- Job: holds the ends of two lower cover sheets where they meet beside a wheel of a mobile robot. 1,200 a year.
- It has to come away when the wheel is changed, because the wheel leaves sideways through this place.
- Datum: the seam between the sheets; heights from the floor. The sheets' inner face is the front plane.
- Sheets: M5 screws 15 mm either side of the seam at height 52. One sheet has two M3 screws more, 7 mm from the seam at 107 and 119; it may lie on either side. Both sheets fold inward at the top, from height 129.
- Floor plate: top face at 35, M4 threads 97 mm either side of the seam, 20 mm behind the front plane. Between them a wheel opening, up to 88 mm from the seam, leaves a sill about 20 mm deep.
- Above 132 a scanner's view must stay free.
- Load: about 2 kg of sheet, and a 200 N push at height 119. Dust and splashes.

Since the wheel has to get past, the bracket is screwed to the floor plate and not welded. It is an angle, laser-cut from 3 mm S235, folded once and zinc-plated.

Its 214 mm width bridges the wheel opening, so both M4 screws land on full plate. The foot is 28 mm deep. The upright ends at 126, 3 mm under the sheets' fold and below the scanner's view.

The 200 N push acts 81 mm above the foot and tips it onto its rear edge. Only the two M4 screws hold the foot down, so the whole moment crosses the foot beside them. The rear edge has plate under it only from 88 to 107 mm from the seam: 19 mm at each end, less the 4.5 mm hole. 200 x 81 / (2 x 14.5 x 3² / 6) = 372 MPa. S235 yields at 235, so the foot bends for good: as drawn, the bracket doesn't stand the push. It must be cut from 4 mm plate. Then it is 200 x 80 / (2 x 14.5 x 4² / 6) = 207 MPa, with 12% in hand.

The M5 screws are undone at every wheel change, and 3 mm of plate is little thread for them. They get self-clinching nuts in 6.4 mm holes. The M3 screws hold in threads cut straight into the plate. I put a pair of these on each side of the seam, although only one pair is used, so one bracket fits all four places.

The model, in CadQuery:

```python
"""Skirt bracket."""

import cadquery as cq

CLEARANCE = 30
WAIST_LOW = 132
SEAM_SCREW = 15
SKIRT_SCREW_Z = 52
STAY_SCREW_X, STAY_SCREW_Z = 7, (107, 119)
PLATE = 5
BRACKET = 3
FLOOR_Z = CLEARANCE + PLATE
ARCH = 168
CLEAR = {2.5: 2.9, 3: 3.4, 4: 4.5, 5: 5.5, 6: 6.6, 8: 9, 10: 11}
CLINCH = {3: (4.2, 6.3, 1.5), 4: (5.4, 7.9, 2), 5: (6.4, 8.7, 2)}  # hole, body and height of a self-clinching nut

SKIRT_BRACKET_HOLES = [(s * (ARCH + 26) / 2, 20) for s in (-1, 1)]
STAY_THREADS = [(s * STAY_SCREW_X, z) for s in (-1, 1) for z in STAY_SCREW_Z]
SKIRT_NUTS = [(s * SEAM_SCREW, SKIRT_SCREW_Z) for s in (-1, 1)]

# Its face on y = 0 lies behind a seam of the covers.
bracket = (
    cq.Workplane("YZ")
    .polyline([
        (0, WAIST_LOW - 6),
        (0, FLOOR_Z),
        (28, FLOOR_Z),
        (28, FLOOR_Z + BRACKET),
        (BRACKET, FLOOR_Z + BRACKET),
        (BRACKET, WAIST_LOW - 6),
    ])
    .close()
    .extrude((ARCH + 46) / 2, both=True)
    .edges(cq.selectors.NearestToPointSelector((0, BRACKET, FLOOR_Z + BRACKET)))
    .fillet(BRACKET)
    .edges(cq.selectors.NearestToPointSelector((0, 0, FLOOR_Z)))
    .fillet(2 * BRACKET)
)

nut_holes = cq.Workplane("XZ").pushPoints(SKIRT_NUTS).circle(CLINCH[5][0] / 2).extrude(-BRACKET)
stay_holes = cq.Workplane("XZ").pushPoints(STAY_THREADS).circle(3 / 2).extrude(-BRACKET)
floor_holes = (
    cq.Workplane("XY", origin=(0, 0, FLOOR_Z))
    .pushPoints(SKIRT_BRACKET_HOLES)
    .circle(CLEAR[4] / 2)
    .extrude(BRACKET)
)

result = bracket.cut(nut_holes).cut(stay_holes).cut(floor_holes)
```
